- Core of a coffee grinder's crank arm. It carries the hand's push from knob to hub, and its top face stays visible.
- Datum: shaft axis, with z = 0 at the arm's underside there.
- Hub: a double-D spigot, 14 mm across the round and 10 mm across the flats, riveted through the arm between an 18 mm flange below and a head above. The head's seat is at z = 3.
- Knob pin: 111.5 mm out, shoulder seated at z = 9.6. Its 5 mm tail has a 0.4 mm root radius and is riveted below.
- A plastic jacket will be moulded round the edges and underside. It also covers the top within 24 mm of the shaft and 10 mm of the pin, and must not peel off.
- A bowl rim 85 mm across passes 11.7 mm below z = 0.
- Loads at the knob: 36 N sideways, 30 N down.
- 50,000 a year; damp hands.

Leaning on the knob is the harder load, since it bends the arm through its thickness. I take 3 mm stainless 304. The worst section runs through the jacket's anchor holes near the hub: 30 N × 101.6 mm on 27.6 mm of remaining width gives about 74 MPa. The sideways push meets the arm edgewise and matters much less.

The outline is a round hub 41.6 mm across that flares into an arm, 19.7 mm wide at 45 mm from the shaft and about 13 mm at the tip, following the falling moment.

A progressive die makes it. Every hole is wider than the sheet is thick, and two shallow 7° bends lift the tip by 6.6 mm to the pin's height. Four 4.5 mm holes round the hub let the jacket's plastic join through the blade. The pin hole is countersunk, so the tail's root radius does not foul its edge.

The part in CadQuery (millimetres):

```python
"""Crank blade. The crank's flat steel core: its top is the brushed face, and it carries the torque to the hub."""

from math import cos, radians, sin, tan
import cadquery as cq

CRANK_R = 111.5
CRANK_HUB_R = 22
TIP_R = 7.8
BORDER = 1.2
FLARE_ANGLE = 49
FLARE_END = 45
ARM_TAPER = 2.8
BLADE_T = 3
SLEEVE_D = 14
SPIGOT_FLATS = 10
RISE_FROM, RISE_TO = 33, 87
RISE_ANGLE, SWEEP_R, CREASE_R = 7, 30, 6
RISE = (RISE_TO - RISE_FROM) * tan(radians(RISE_ANGLE))
ANCHOR_D, ANCHOR_CIRCLE = 4.5, 28
TAIL_D = 5
TAIL_ROOT = 0.4


def lean(height, angle):
    return height * tan(radians(angle))


def polar(radius, angle):
    return radius * cos(radians(angle)), radius * sin(radians(angle))


def profile(*corners, width):
    """A closed outline, extruded to both sides; a corner's third number rounds it."""
    body = cq.Workplane("XZ").polyline([corner[:2] for corner in corners]).close().extrude(width, both=True)
    for x, z, radius in (corner for corner in corners if len(corner) == 3):
        body = body.edges(cq.selectors.NearestToPointSelector((x, 0, z))).fillet(radius)
    return body


def keyhole(d, flats, height):
    """A double-D."""
    flat_bar = cq.Workplane("XY").rect(2 * d, flats).extrude(height)
    return cq.Workplane("XY").circle(d / 2).extrude(height).intersect(flat_bar)


def crank_outline(inset, reach=CRANK_R):
    """Hub, flare, tapered arm and round tip."""
    tip = cq.Vector(reach, 0) + cq.Vector(*polar(TIP_R, 90 - ARM_TAPER))
    waist = cq.Vector(FLARE_END, tip.y + lean(tip.x - FLARE_END, ARM_TAPER))
    root = cq.Vector(*polar(CRANK_HUB_R, FLARE_ANGLE))
    flare = cq.Edge.makeTangentArc(waist, waist - tip, root).positionAt(0.5)
    return (
        cq.Workplane("XY")
        .moveTo(tip.x, tip.y)
        .lineTo(waist.x, waist.y)
        .threePointArc((flare.x, flare.y), (root.x, root.y))
        .threePointArc((-CRANK_HUB_R, 0), (root.x, -root.y))
        .threePointArc((flare.x, -flare.y), (waist.x, -waist.y))
        .lineTo(tip.x, -tip.y)
        .threePointArc((reach + TIP_R, 0), (tip.x, tip.y))
        .close()
        .offset2D(-inset)
    )


def crank_line(up):
    """The arm from the side, so far above the blade's underside."""
    back = lean(up, RISE_ANGLE / 2)
    return [(-CRANK_R, up), (RISE_FROM - back, up, SWEEP_R + BLADE_T - up), (RISE_TO - back, RISE + up, CREASE_R + up), (2 * CRANK_R, RISE + up)]


blade = (
    crank_outline(BORDER)
    .extrude(RISE + BLADE_T, both=True)
    .intersect(profile(*crank_line(0), *crank_line(BLADE_T)[::-1], width=CRANK_HUB_R))
    .cut(keyhole(SLEEVE_D, SPIGOT_FLATS, BLADE_T))
)
blade = (
    blade.copyWorkplane(cq.Workplane("XY", origin=(0, 0, BLADE_T)))
    .polarArray(ANCHOR_CIRCLE / 2, 45, 360, 4)
    .hole(ANCHOR_D)
)
blade = (
    blade.copyWorkplane(cq.Workplane("XY", origin=(0, 0, RISE + BLADE_T)))
    .pushPoints([(CRANK_R, 0)])
    .cskHole(TAIL_D, TAIL_D + 2 * TAIL_ROOT, 90)
)

result = blade
```
